A quarter-turn lock in a cabinet door needs its cam. Turned one way it grips behind a fixed stop on the frame; turned 90° it must clear that stop so the door can open.

Datum: the lock's axis, and the shoulder at the rear of its plug where the cam seats. The plug ends in a 7 mm square, with an M4 screw and a 12 mm washer behind it. The lock's body, 19 mm in diameter, ends 1 mm in front of the shoulder. The stop is painted sheet. Its edge is 25 mm from the axis and it runs on outward to 36 mm. Its rear face lies 5.8 mm in front of the shoulder plane. Keep within 40 mm of the axis.

A tug on the locked door puts 52 N on the cam, pushing it to the rear. Indoor use, 3,000 a year.

The stop lies 5.8 mm in front of the seat, so a flat cam would leave the door loose. I crank the arm forward by 5 mm, which leaves 0.8 mm behind the stop for paint and bend error. The door can rattle by that much.

The arm is 16 mm wide and reaches 34 mm, so it overlaps the stop by 9 mm. Turned aside, it stands only 8 mm from the axis and clears the stop's edge by 17 mm. The crank starts 10 mm out, past the lock body's 9.5 mm radius and the washer.

The weak section is beside the 7.2 mm square hole, where 8.8 mm of width is left. With 52 N at the tip: 52 × 30.4 / (8.8 × 2.28² / 6) = 207 MPa. S355 in 2.28 mm takes that.

Laser cutting gives a clean square, and two bends make the crank. Zinc plating stops rust, and the ends are rounded.

CAD program (OpenSCAD, mm):

```openscad
// Lock cam. Cranked toward the door stop, and driven by the plug's square.

$fn = 96;
eps = 0.01;

SHEET = 0.91;
RECESS = 16;
FILM = 0.25;
DOOR_Y = 1;
FACE_Y = DOOR_Y - FILM;
LOCK_LENGTH = 21;
CAM_T = 2.28;
CAM_W = 16;
CAM_REACH = 34;
CAM_SQUARE = 7;
CAM_KNEE = 11;
CAM_Y = FACE_Y + LOCK_LENGTH + 1;
CAM_CRANK = CAM_Y - (RECESS + SHEET + 0.8);  // room for bends and paint behind the door stop
CAM_RUN = 8;     // length of the slope along x
CAM_CORNER = 6;

low = CAM_T / 2;
high = CAM_T / 2 - CAM_CRANK;

bend_r = 1.5 * CAM_T;  // on the sheet's middle line
bend_a = atan(CAM_CRANK / CAM_RUN);
bend_l = bend_r * tan(bend_a / 2);  // from knee to tangent point

function arc(c, r, from, to, n = 16) =
    [for (i = [0:n]) let (a = from + (to - from) * i / n) c + r * [cos(a), sin(a)]];

// One skin of the sheet, at a distance s above its middle line.
function skin(s) = concat(
    [[-CAM_W / 2 - eps, low + s]],
    arc([CAM_KNEE - bend_l, low - bend_r], bend_r + s, 90, 90 - bend_a),
    arc([CAM_KNEE + CAM_RUN + bend_l, high + bend_r], bend_r - s, 270 - bend_a, 270),
    [[CAM_REACH + eps, high + s]]
);

// Sheet folded along its middle line.
module folded() {
    top = skin(CAM_T / 2);
    bottom = skin(-CAM_T / 2);
    linear_extrude(CAM_W + 2 * eps, center = true)
        polygon(concat(top, [for (i = [len(bottom) - 1:-1:0]) bottom[i]]));
}

// Outline seen along y, with rounded ends.
module outline() {
    rotate([90, 0, 0])
        linear_extrude(4 * CAM_CRANK, center = true)
            offset(r = CAM_CORNER)
                translate([-CAM_W / 2 + CAM_CORNER, -CAM_W / 2 + CAM_CORNER])
                    square([CAM_REACH + CAM_W / 2 - 2 * CAM_CORNER, CAM_W - 2 * CAM_CORNER]);
}

difference() {
    intersection() {
        folded();
        outline();
    }
    translate([0, CAM_T / 2, 0])
        cube([CAM_SQUARE + 0.2, CAM_T + 2 * eps, CAM_SQUARE + 0.2], center = true);
}
```
